The wind drives a chime through this part, which hangs lowest of all, and its cord draws a 14 g striker against the tubes. It needs at least 28 cm² of face to the wind but may weigh no more than 8 g. It hangs from a ring of 1.4 mm wire, 7.7 mm wide inside, which also holds a turn of 1.5 mm cord at its top. Measured from the ring's centre, the nearest tube ends 27 mm above, and the part may reach 150 mm below. It must flap and turn freely, take a tug of 19 N, and stand rain, sun and frost. The colour is red-brown. Yearly quantity: 20,000.

Area without weight means a thin board. I rout it from 3 mm acacia, then sand, stain and varnish it. It has about 33 cm² of face and weighs 7 g.

- **Outline:** a teardrop, 101 × 47.5 mm, with a wide, round foot and a tip of 5 mm radius. Plain arcs join the two and suit a router.
- **Hole:** 3.5 mm, loose on the wire, with its centre 4.5 mm below the tip. The 2.75 mm of wood above it leaves the ring room for the cord. A 19 N tug shears it with 19 / (2 × 7.8 mm²) = 1.2 MPa, which is low for a hardwood. Whether the wood splits along the grain there needs a pull test.
- **Grain:** it runs along the length, in line with the pull.
- **Edges:** the outline is rounded to 1 mm on both faces, since varnish is thin on a sharp corner.

CAD program (OpenSCAD, mm):

```openscad
// Sail. Lies flat, with its foot at the origin, its tip towards +Y and its grain along Y.

$fn = 96;
FLANK_FN = 8 * $fn;

SAIL_L = 101;
SAIL_W = 47.5;
SAIL_T = 3;
SAIL_TIP_R = 5;
SAIL_FLANK_R = 280;
SAIL_EDGE_R = 1;
SAIL_HOLE_D = 3.5;
SAIL_HOLE_DOWN = 4.5;

EDGE_STEPS = 8;
eps = 0.1;

// Centres of the round foot, the round tip and the right flank's arc.
foot = [0, SAIL_W / 2];
tip = [0, SAIL_L - SAIL_TIP_R];
to_foot = SAIL_FLANK_R - SAIL_W / 2;
to_tip = SAIL_FLANK_R - SAIL_TIP_R;
apart = tip.y - foot.y;
rise = (pow(to_foot, 2) - pow(to_tip, 2) + pow(apart, 2)) / (2 * apart);
centre = foot + [-sqrt(pow(to_foot, 2) - pow(rise, 2)), rise];

// Angles where the right flank's arc runs into the round foot and the round tip.
low = atan2(foot.y - centre.y, foot.x - centre.x);
high = atan2(tip.y - centre.y, tip.x - centre.x);

// Points of an arc, without its end point, where the next arc starts.
function arc(c, r, from, to, fn) =
    let (n = ceil(fn * (to - from) / 360))
    [for (i = [0 : n - 1])
        let (a = from + (to - from) * i / n)
        c + r * [cos(a), sin(a)]];

module sail_outline(inset = 0) {
    polygon(concat(
        arc(foot, SAIL_W / 2 - inset, -180 - low, low, $fn),
        arc(centre, SAIL_FLANK_R - inset, low, high, FLANK_FN),
        arc(tip, SAIL_TIP_R - inset, high, 180 - high, $fn),
        arc([-centre.x, centre.y], SAIL_FLANK_R - inset, 180 - high, 180 - low, FLANK_FN)
    ));
}

// The outline is convex, so a hull of ever thicker, narrower layers rounds its edges.
module sail_body() {
    hull()
        for (i = [0 : EDGE_STEPS]) {
            a = 90 * i / EDGE_STEPS;
            linear_extrude(height = SAIL_T - 2 * SAIL_EDGE_R * (1 - sin(a)), center = true)
                sail_outline(SAIL_EDGE_R * (1 - cos(a)));
        }
}

module sail() {
    difference() {
        sail_body();
        translate([0, SAIL_L - SAIL_HOLE_DOWN, 0])
            cylinder(d = SAIL_HOLE_D, h = SAIL_T + 2 * eps, center = true);
    }
}

sail();
```
